When a car door shuts, its striker, a U of 8 mm bar bent R4 inside, runs down a plastic channel 9.4 mm wide. Seen with the latch lying on its face plate, the U's leading leg, called the bar here, stands upright, and its bridge runs back along the channel toward the mouth. A part at the channel's blind end must steady the latched bar against rattle from both sides and from behind, and cushion a slam in which the bar overruns by up to 3.5 mm. It is pressed into a pocket of the plastic body, moulded 0.15 mm tighter than the part at each side and at the back, over a steel plate whose slot is 11.4 mm wide and ends 8.5 mm behind the latched bar's centre; it mustn't fall through that slot. The inside of the striker's bridge lies 0.3 to 3.8 mm above this plate. There is room for 14 mm of width, 10 mm of height, and 12 mm behind the bar's centre. Grease and road damp reach it. Yearly need: 300,000.

Gripping and cushioning both ask for an elastic block, and grease rules out natural rubber, so this is NBR, pressed and cured in a mould.

The block is 12.2 mm wide, 7 mm high and 17 mm long, with a wedge-shaped opening. At the latched bar the opening is 7 mm wide, and about 6.7 mm once the pocket has pressed the sides in, so each side is squeezed about 0.65 mm. Its back stands 3 mm behind the bar's centre, which would give 1 mm of squeeze on a straight bar. But the striker's bend, 12 mm in radius outside, begins below the plate's top, so the back is squeezed 0.4 to 1 mm at the block's underside, and no longer touches the bar from 1.1 to 4.6 mm up. With the bridge at its lowest, that is only a light hold from behind, too little to steady the bar, so the block as drawn misses that need. Its back must come 0.6 mm forward, to 2.4 mm behind the bar's centre. It is then squeezed 1 to 1.6 mm at the underside, and touches the bar up to a height of 2.3 to 5.8 mm. The pocket's wall stays where it is, so a slam leaves as much rubber as before. Toward the mouth it flares to the channel's width, so the arriving bar doesn't catch an edge.

Behind the bar lie 8 mm of rubber, or 7.85 mm in the pocket. After at most 1 mm of squeeze and 3.5 mm of overrun, 3.35 mm are left, so the bar doesn't reach anything hard.

In its pocket the block overlaps the plate's slot by 0.25 mm on each side and 2.35 mm at the back, which, with the pocket's grip, keeps it up. The section is the same all the way through, so it leaves a simple mould.

The model, in OpenSCAD:

```openscad
// Bumper.
//
// The latched bar's centre is at x 15, y -2. The mouth looks toward +Y, and z = 0 is the underside, on the steel plate.

$fn = 96;

play = 0.2;
striker_d = 8;
striker_at = [15, -2];
channel_w = 9.4;
bumper_w = 12.2;
bumper_ends = [-11, 6];
bumper_h = 7;
bumper_squeeze = 1;

back = bumper_ends[0];
front = bumper_ends[1];
seat = bumper_squeeze - striker_d / 2;
grip = (striker_d - bumper_squeeze) / 2;
mouth = channel_w / 2 + play;

back_r = bumper_w / 2 - 0.5;
front_r = 0.4;
seat_r = 3;
lip_r = 5;
lip_y = 3;

function arc(centre, r, from, to) =
    let (steps = ceil($fn * abs(to - from) / 360))
    [for (i = [0:steps])
        let (a = from + (to - from) * i / steps)
        centre + r * [cos(a), sin(a)]];

module bumper() {
    hull()
        for (side = [-1, 1]) {
            translate([side * (bumper_w / 2 - back_r), back + back_r])
                circle(r = back_r);
            translate([side * (bumper_w / 2 - front_r), front - front_r])
                circle(r = front_r);
        }
}

module striker_room() {
    flare = atan((mouth - grip) / (front + 0.5 - lip_y));
    right = concat(
        arc([grip - seat_r, seat + seat_r], seat_r, -90, 0),
        arc([grip + lip_r, lip_y - lip_r * tan(flare / 2)], lip_r, 180, 180 - flare),
        [[mouth, front + 0.5]]
    );
    left = [for (i = [len(right) - 1:-1:0]) [-right[i][0], right[i][1]]];
    polygon(concat(right, left));
}

translate(striker_at)
    linear_extrude(height = bumper_h)
        difference() {
            bumper();
            striker_room();
        }
```
